The dust bin of a robot vacuum cleaner carries the fan, so current must cross to it each time the bin slides home. Design the contact on the bin's side.

It sits on the bin's front wall, which is plastic. Heights are from the floor. At your place the wall has a notch 9.4 mm wide with its floor at 62. There the wall is 1.84 mm thick, and it thickens evenly to 2.07 mm at 48.8. The bin's door closes above, with its underside at 63.5.

From the front, a sprung bronze leaf 6 mm wide presses on you at height 55. It may sit up to 2 mm to one side of the notch's middle. On the inner side of the wall the fan's lead is joined at height 57. The current is 0.7 A, and 4.5 A if the fan stalls. Expect fine dust and some thousand insertions. 100,000 a year.

Current has to get from the front of a plastic wall to its back, and the notch offers the way over the top. A strip bent to a U does it in one piece: the front leg is the contact face, the back leg takes the lead, and the web joins them.

Phosphor bronze, 0.3 mm thick, is springy enough to hold itself. The legs stand 1.77 mm apart and the wall is 1.84 mm thick at the notch's floor, so the clip pinches it there and needs neither screw nor glue. That edge lies only 0.8 mm under the web: 0.035 mm a side there grows to about 0.6 mm at the leg ends, where the wall takes up only 0.15 mm, so the ends stand some 0.4 mm off it.

The strip is 9 mm wide, which fills the notch and leaves the leaf nearly its full width even when it sits 2 mm aside. The legs are 14 mm long and reach past both contact points. The top of the web stays 0.4 mm under the door.

At stall 4.5 A pass through 9 x 0.3 = 2.7 mm², only 1.7 A/mm². Nickel plating keeps the rubbing face clean. The strip is stamped and bent with an inner radius of 0.6 mm.

The model, in CadQuery:

```python
"""Bin contact, drawn upside down: the legs point up, and z = 0 is the web's inner face, 62.8 mm above the floor when fitted."""

import math
import cadquery as cq

DRAFT = 0.5
RIB = 2.6
SEAM_Z = 18.5
STRIP_GAUGE = 0.3
CLIP_W = 9
CLIP_L = 14
CLIP_Z = 62.8
BEND_R = 2


def tan(degrees):
    return math.tan(math.radians(degrees))


CLIP_GAP = RIB - 2 * (CLIP_Z - CLIP_L - SEAM_Z) * tan(DRAFT) - 0.3  # pinches the bin's front wall
inside = CLIP_GAP
leg = CLIP_L
gauge = STRIP_GAUGE
width = CLIP_W

clip = (
    cq.Workplane("XY", origin=(0, 0, -gauge))
    .box(inside + 2 * gauge, width, leg + gauge, centered=(True, True, False))
    .edges("|Y and <Z")
    .fillet((BEND_R + 1) * gauge)
)
gap = (
    cq.Workplane("XY")
    .box(inside, width, 2 * leg, centered=(True, True, False))
    .edges("|Y and <Z")
    .fillet(BEND_R * gauge)
)

result = clip.cut(gap)
```
